Three posts set the distance between the body and the fixed plate of a small holding brake.

1. Between body and plate lie a 0.3 mm air gap, a 4.8 mm armature and a disc that is 7 mm thick with its linings. A shim, 0.5 mm thick as standard, goes under the plate at each post for the final setting.
2. An M5 screw through each post clamps the pack with up to 5 kN.
3. The posts stand on an 88 mm circle, 120° apart. The disc is 79 mm across and, until its hub is in place, only the posts keep it central: within 1 mm of the axis.
4. The armature slides along the posts and leans on them with 32 N each when the brake holds.
5. Warm and dry. 15,000 a year.

The length follows from the stack: 0.3 + 4.8 + 7 - 0.5 = 11.6 mm. All three posts must match, so they are faced to length after parting off.

The outside is 8 mm. That puts the post's inner side 40 mm from the axis, 0.5 mm off the disc. With posts 120° apart the disc can slip furthest between two of them, by 0.5 / cos 60° = 1 mm, which is the limit. That leaves nothing for the play on the screw. With a 5.3 mm bore a post can be clamped 0.15 mm too far out, and the disc then slips by 0.65 / cos 60° = 1.3 mm, 0.3 mm over the limit. So the bore is 5.1 mm, which still clears the screw and lets a post move out by only 0.05 mm. With a 79 mm disc the slip would still be 0.55 / cos 60° = 1.1 mm, so the disc's designer is asked to make it 79.3 mm across; the slip is then (0.35 + 0.05) / cos 60° = 0.8 mm. A thicker post would do the same for the disc, but take the play that the armature needs to slide.

The 5.1 mm bore leaves 30 mm² of steel. The clamping force presses it with 5,000 / 29.8 = 168 MPa, well within cold-drawn free-cutting steel. The same steel makes drilling and parting from bright bar quick. Zinc keeps the sliding surface from rusting.

The part in build123d (millimetres):

```python
"""Brake spacer."""

from build123d import *

HOLDER_Z0 = 133
BRAKE_Z = HOLDER_Z0 - 25
AIR_GAP = 0.3
ARMATURE_T = 4.8
LINING_T = 2
DISC_T = 3
SPACER_D = 8
SPACER_BORE = 5.1  # close round the M5 screw, so that the posts keep the disc central; the disc is to be 79.3 across
SHIM = (5.06, 10, 0.5)  # DIN 988; chosen from 0.1 to 1 thick to set the air gap once: the brake only holds, so its linings hardly wear
ARMATURE_Z = BRAKE_Z - AIR_GAP - ARMATURE_T
DISC_Z = ARMATURE_Z - LINING_T - DISC_T
SHIM_Z = DISC_Z - LINING_T
SPACER_Z = SHIM_Z + SHIM[2]


def outline(points):
    """A face through points (x, y), or (x, y, radius) where the corner is rounded."""
    with BuildSketch() as sketch:
        Polygon(*[p[:2] for p in points], align=None)
        for x, y, *radius in points:
            if radius:
                fillet(sketch.vertices().sort_by_distance((x, y, 0))[0], radius[0])
    return sketch.face()


def turned(points):
    """The solid of a profile of (r, z) or (r, z, radius) about z."""
    with BuildPart() as body:
        revolve(Plane.XZ.location * outline(points), axis=Axis.Z)
    return body.solid()


def ring(bore, diameter, z0, z1):
    return turned([(bore / 2, z0), (diameter / 2, z0), (diameter / 2, z1), (bore / 2, z1)])


with BuildPart() as spacer:
    add(ring(SPACER_BORE, SPACER_D, 0, BRAKE_Z - SPACER_Z))

result = spacer.part
```
